- Conducting cage of a two-pole, 9.2 kW induction motor, 2,900 rpm; 30 N m, 70 N m at breakdown.
- Datum: front end of the rotor core, on its axis.
- Core: 168 mm long, 96.8 mm outside, 26 closed, round-ended slots between radius 31.5 and 47.8 mm and between parallel 4.6 mm teeth, twisted by 12° over the length. The cage has to fill them and join them at both ends.
- The finished rotor passes through a 98 mm stator bore.
- Shaft: up to 43 mm across next to the core.
- Free length beyond the core: 38 mm in front, 29 mm behind.
- The air inside the closed motor should be kept moving over the coil ends.
- The rotor must be balanced in two planes without cutting the core.
- 3,000 a year.

Closed, twisted slots can't take straight bars, so the cage is die cast straight into the core, both end rings in the same shot.

The rings are 96 mm outside, so that they pass the stator's bore, and 46 mm inside, clear of the shaft. A solid ring of 25 × 21 mm would freeze last and shrink hollow. A groove from the end face leaves walls of 5 to 6.5 mm.

Eight blades cross each groove and stand 25 mm from the core. They stir the air and leave 4 mm to the parts behind. Between them stand eight 5 mm pegs, on which balancing washers are riveted.

The metal is pure aluminium, Al 99.7. A380 fills thin bars well but conducts much less, which would raise slip and rotor heat too far. At 9.2 kW the stator, with 150 turns a phase on 380 V, calls for about 300 A in each bar of 75 mm² and 1,240 A in each ring of 324 mm². Hot A380, at about 0.085 Ω mm²/m, would lose 450 W in the bars and 180 W in the rings: a slip of 6.4%, or 2,810 rpm, 90 short of the rated speed.

Hot Al 99.7, at about 0.039 Ω mm²/m, loses 290 W in all: a slip of 3.1%, or about 2,910 rpm. It is also soft enough for riveting the pegs, which in A380 would be apt to crack. A heat run still has to show whether the motor holds its rating.

The part in build123d (millimetres):

```python
"""Rotor cage. Bars and both end rings, cast into the core in one shot of pure aluminium, Al 99.7."""

import functools
import math
from build123d import *

DIE_DRAFT = 2.5
DIE_BLEND = 0.8
CORE_LONG = 168
SLOTS = 30
BARS, BAR_R, ROTOR_TOOTH, SKEW = 26, (31.5, 47.8), 4.6, 360 / SLOTS  # closed slots, skewed by one of the stator's
END_RING, RING_WALL = (46, 96, 21), 6.5  # bore, outside, length; a groove cores it out to the die's walls
RING_BLADES, RING_BLADE, RING_PEG = 8, (19, 3, 25), (5, 17)  # they stir the air; the pegs take balancing washers


def outline(points, plane=Plane.XY):
    """A face through corners (u, v) or (u, v, corner radius)."""
    turning = sum(a[0] * b[1] - a[1] * b[0] for a, b in zip(points, points[1:] + points[:1]))
    with BuildSketch(plane) as sketch:
        Polygon(*[p[:2] for p in (points if turning > 0 else points[::-1])], align=None)
        for p in points:
            if len(p) > 2:
                fillet(sketch.vertices().sort_by_distance((p[0], p[1], 0))[0], p[2])
    return sketch.sketch


def both_sides(points):
    """Half an outline and its mirror image about u = 0."""
    return points + [(-p[0], *p[1:]) for p in reversed(points)]


def lean(depth, angle=DIE_DRAFT):
    """How far a drafted wall stands out at that depth."""
    return depth * math.tan(math.radians(angle))


def turned(points):
    """A round part about z from its corners (r, z)."""
    with BuildPart() as part:
        revolve(outline(points, Plane.XZ), Axis.Z)
    return part.part


def bar_section():
    """Pear-shaped, between parallel teeth; it points along v."""
    sin, cos = math.sin(math.pi / BARS), math.cos(math.pi / BARS)
    centres = (BAR_R[0] - ROTOR_TOOTH / 2) / (1 - sin), (BAR_R[1] + ROTOR_TOOTH / 2) / (1 + sin)
    foot, right, left, other = both_sides([(abs(end - c) * cos, c - abs(end - c) * sin) for c, end in zip(centres, BAR_R)])
    with BuildSketch() as bar:
        with BuildLine():
            Line(foot, right)
            ThreePointArc(right, (0, BAR_R[1]), left)
            Line(left, other)
            ThreePointArc(other, (0, BAR_R[0]), foot)
        make_face()
    return bar.sketch


@functools.cache
def rotor_bars():
    with BuildPart() as bar:
        loft([Pos(0, 0, k * CORE_LONG / 2) * Rot(0, 0, k * SKEW / 2) * bar_section() for k in range(3)])
    return [bar.part.rotate(Axis.Z, k * 360 / BARS) for k in range(BARS)]


def end_ring():
    """Its blades cross the groove, and the pegs stand in it; it lies on z = 0."""
    bore, rim, long, (wide, thick, tip) = END_RING[0] / 2, END_RING[1] / 2, END_RING[2], RING_BLADE
    inner, outer, draft, flare = bore + RING_WALL, rim - RING_WALL, lean(long, 2), lean(long - RING_WALL, 3)
    with BuildPart() as end:
        add(turned([(bore, 0), (rim, 0), (rim - draft, long, 1), (outer + flare, long, 1), (outer, RING_WALL, 1), (inner, RING_WALL, 1),
                    (inner - flare, long, 1), (bore + draft, long, 1)]))
        with BuildSketch(Plane.XY.offset(RING_WALL)):
            with PolarLocations((bore + rim) / 2, RING_BLADES):
                SlotOverall(wide, thick)
        extrude(amount=tip - RING_WALL, taper=2)
        with BuildSketch(Plane.XY.offset(RING_WALL)):
            with PolarLocations((bore + rim) / 2, RING_BLADES, 180 / RING_BLADES):
                Circle(RING_PEG[0] / 2)
        extrude(amount=RING_PEG[1] - RING_WALL, taper=2)
        fillet(end.faces().filter_by(Plane.XY).group_by(Axis.Z)[1].edges().filter_by(lambda edge: edge.is_closed), DIE_BLEND)
    return end.part


with BuildPart() as cage:
    add(rotor_bars())
    with Locations(Rot(180, 0, 0), Pos(0, 0, CORE_LONG)):
        add(end_ring())

result = cage.part
```
